- Carries an upright lye level pipe beside a gas separator, and closes the pipe's open lower end.
- Datum: the pipe's axis, at the height of the top of the beam that carries it.
- Pipe: Ø220, wall 5. Its top lies 1,530 above the datum.
- Beam: a level flange of painted structural steel, 120 wide. It lies to one side of the axis, from 140 to 260 away, and runs on at least 250 past the axis each way.
- Load: 41 kg of pipe, 65 kg of lye if filled to the top, and 16 kg of instruments.
- Inside the pipe: 25 % potassium hydroxide at 80 °C, under gas at up to 0.1 bar.
- 40 are needed a year.

The pipe stands beside its beam, not on it, so this part is a bracket as well as a bottom. One flat plate, 370 × 260 × 10, does both jobs. Lye wets it, so it is stainless 316, cut from plate and welded to pipe and beam.

- **Width:** 260 leaves a ledge of 20 round the Ø220 pipe for the weld that seals it.
- **Length:** the plate laps the flange by 100 and stops 20 short of its far edge, which leaves room for a weld there too.
- **Thickness:** 122 kg weighs 1.2 kN and acts 140 from the flange's edge. On 260 × 10²/6 mm³ that makes 39 MPa. A plate 5 thick would see four times as much, about 155 MPa, which is too near the steel's yield for a vessel's bottom.

The plate has no holes, since any hole under the pipe would be one more place to leak.

The part in OpenSCAD (millimetres):

```openscad
// Level pipe foot.

$fn = 96;

SEP_X = 12750;
LEG_DX = 700;
LEVEL_X = 11850;
LEVEL_FOOT_T = 10;

reach = SEP_X - LEG_DX + 40 - LEVEL_X;

module plate(outline, thickness) {
    linear_extrude(height = thickness)
        polygon(outline);
}

plate([[-130, -130], [reach, -130], [reach, 130], [-130, 130]], LEVEL_FOOT_T);
```
